- Encloses the roll gear between a robot's elbow and forearm, and holds the lip seal (80 × 92 × 6) that keeps its grease and dust inside.
- Datum: front face of the elbow's collar, Ø104; distances forward.
- Collar: a seat of Ø92, 2 mm deep, with four screw holes for M4 on Ø78, reached from behind.
- Gear: fixed body Ø62. Its output flange, Ø80, turns with the forearm from 18 to 34 mm, and the seal runs on it. Screw heads on Ø72 turn with it, from 15 to 18 mm.
- The forearm, Ø104, starts at 32 mm and turns.
- The gear has its own screws and carries all arm loads.
- Visible, wiped daily in a cleanroom. 300 a year.

No arm load passes through this ring, so it only has to be round, clean and true to the gear. I turn it from 6061 and chrome plate the outside, which stands daily wiping.

It is Ø104, level with collar and forearm, and reaches 31 mm forward, 1 mm short of the turning part. The front bore takes the seal, Ø92 and 6 mm deep, against a shoulder. Behind it an Ø89 chamber lets the gear's screw heads go round freely. A floor with a Ø66 hole clears the fixed body by 2 mm.

A spigot enters the elbow's seat and centres the seal on the gear. Four M4 threads run through the 8 mm between the spigot's end and the floor. The ring bears only on the spigot's end, right under these screws; its outer shoulder stands 0.3 mm off the collar, so two faces never compete for contact. Left empty, that gap is a groove 0.3 mm wide and 6 mm deep, which a cloth can't clean, and the joint has no seal against creeping grease. So I fit the ring on oil-resistant polyurethane sealant. A 2 mm bead, laid round the degreased shoulder before the ring goes in, has a section of 3.1 mm² for the gap's 1.8 mm²; it fills the groove all round as the screws draw up, and the surplus is wiped flush before it cures. To take the ring off again, the fitter first cuts the bead with a thin blade.

The part in CadQuery (millimetres):

```python
"""Roll ring."""

import cadquery as cq

LEAD_IN = 0.5
EDGE_BREAK = 0.3  # chamfer on the ring's rear rim, next to the collar
PILOT_PLAY = 0.04
HOLLOW_BODY = 62
SEAL_J4_OUTSIDE, SEAL_J4_WIDTH = 92, 6
COLLAR_FRONT = 54
J4_SEAT = 52
RING_D, RING_LEN, RING_SPIGOT, RING_CIRCLE = 104, 31, 92, 78

RING_FLOOR, _spigot = 6, J4_SEAT - COLLAR_FRONT
RING_RELIEF = 0.3  # the ring bears on its spigot's end, under the screws; its shoulder stands clear of the collar, and sealant fills the gap

bore_r = HOLLOW_BODY / 2 + 2
spigot_r = (RING_SPIGOT - PILOT_PLAY) / 2
ring_r = RING_D / 2
seal_r = SEAL_J4_OUTSIDE / 2

# Half section of the ring: (radius, z)
ROLL_RING = [
    (bore_r, _spigot),
    (spigot_r - LEAD_IN, _spigot),
    (spigot_r, _spigot + LEAD_IN),
    (spigot_r, RING_RELIEF),
    (ring_r - EDGE_BREAK, RING_RELIEF),
    (ring_r, RING_RELIEF + EDGE_BREAK),
    (ring_r, RING_LEN - LEAD_IN),
    (ring_r - LEAD_IN, RING_LEN),
    (seal_r + LEAD_IN, RING_LEN),
    (seal_r, RING_LEN - LEAD_IN),
    (seal_r, RING_LEN - SEAL_J4_WIDTH),
    (seal_r - 1.5, RING_LEN - SEAL_J4_WIDTH),
    (seal_r - 1.5, RING_FLOOR),
    (bore_r + LEAD_IN, RING_FLOOR),
    (bore_r, RING_FLOOR - LEAD_IN),
]

ring = cq.Workplane("XZ").polyline(ROLL_RING).close().revolve(360, (0, 0, 0), (0, 1, 0))

# Four M4 threads through the floor, straddling the x axis
screw_holes = (
    cq.Workplane("XY", origin=(0, 0, _spigot))
    .polarArray(RING_CIRCLE / 2, 45, 360, 4)
    .circle(4 / 2)
    .extrude(RING_FLOOR - _spigot)
)

result = ring.cut(screw_holes)
```
